The thumb and finger levers of a hand controller swing on this pin, up to 80° either way, and its middle passes through a 5 mm bore in a tongue 7.5 mm thick. On each side, measured from the middle, the thumb lever's 5 mm bearing lies from 4.3 to 8.3 mm and the finger lever's from 8.85 to 12.85 mm. Each lever's rope can pull with 81 N on one side, and the fingers add up to 13 N. The pin has to keep the stack together and still come out when a rope or bearing is changed; four are needed a year.

If both ropes pull on the same side, the pin bends at the tongue's face with 81 × 7.1 + 81 × 2.55 = 780 N mm. On a 4.98 mm pin that is about 65 MPa before rope pretension, so the bearings' bore can set the diameter.

Hardened shafting is already round, straight and resistant to fretting. It is cut to 30.8 mm and finished by grinding alone, which limits the shape to chamfers and grooves. At 4.98 mm it slides through tongue and bearings by hand.

An E-clip at each end keeps the stack together and comes off sideways. The 4 mm grooves begin 12.85 mm from the middle, level with the outer bearings' faces. They are 0.85 mm wide for a 0.7 mm clip, because a grinding wheel needs that width. Beyond each groove, a 1.7 mm end with a 0.3 mm chamfer backs the clip. The grooves lie outside the loaded length.

The model, in FreeCAD:

```python
"""Lever axle."""

import FreeCAD as App
import Part
from FreeCAD import Vector

LEAD_IN = 0.3
BEARINGS = {"6902": (15, 19.2, 28, 7), "688": (8, 10.6, 16, 5), "6707": (35, 37.8, 44, 5), "F695": (5, 7.6, 13, 4), "F625": (5, 8, 16, 5), "MR95": (5, 6.2, 9, 3)}
SLIP_FIT = 0.02
AXLE, AXLE_END, AXLE_GROOVE, CLIP = 5, 1.7, 0.85, (4, 9, 0.7)  # the clip is DIN 6799 4, and its groove as wide as a grinding wheel needs
LEVERS = {"Thumb": {"track": 17.5, "fork": 8.6, "throat": 8.5, "idler": "Small", "side": -1},  # the thumb lever's fork lies inside the finger lever's
          "Finger": {"track": 24.5, "fork": 17.7, "throat": 17, "idler": "Large", "side": 1}}


def half_section(*points):
    """A turned piece's outline, as (diameter, z)."""
    corners = [Vector(d / 2, 0, z) for d, z in points]
    return Part.Face(Part.makePolygon(corners + corners[:1]))


def lever_face(sizes):
    return sizes["fork"] / 2 + BEARINGS["F695"][3]


LEVER_CLIP = lever_face(LEVERS["Finger"])


def axle_profile(clip):
    """An axle that slides into its bores, with its clips this far from its middle."""
    size, back = AXLE - SLIP_FIT, clip + AXLE_GROOVE
    end = [(size, clip), (CLIP[0], clip), (CLIP[0], back), (size, back), (size, back + AXLE_END - LEAD_IN), (size - 2 * LEAD_IN, back + AXLE_END)]
    return [(d, -z) for d, z in reversed(end)] + end


clip = LEVER_CLIP

profile = axle_profile(clip)
pin = half_section((0, profile[0][1]), *profile, (0, profile[-1][1])).revolve(Vector(0, 0, 0), Vector(0, 0, 1), 360)

result = pin
Part.show(result)
```
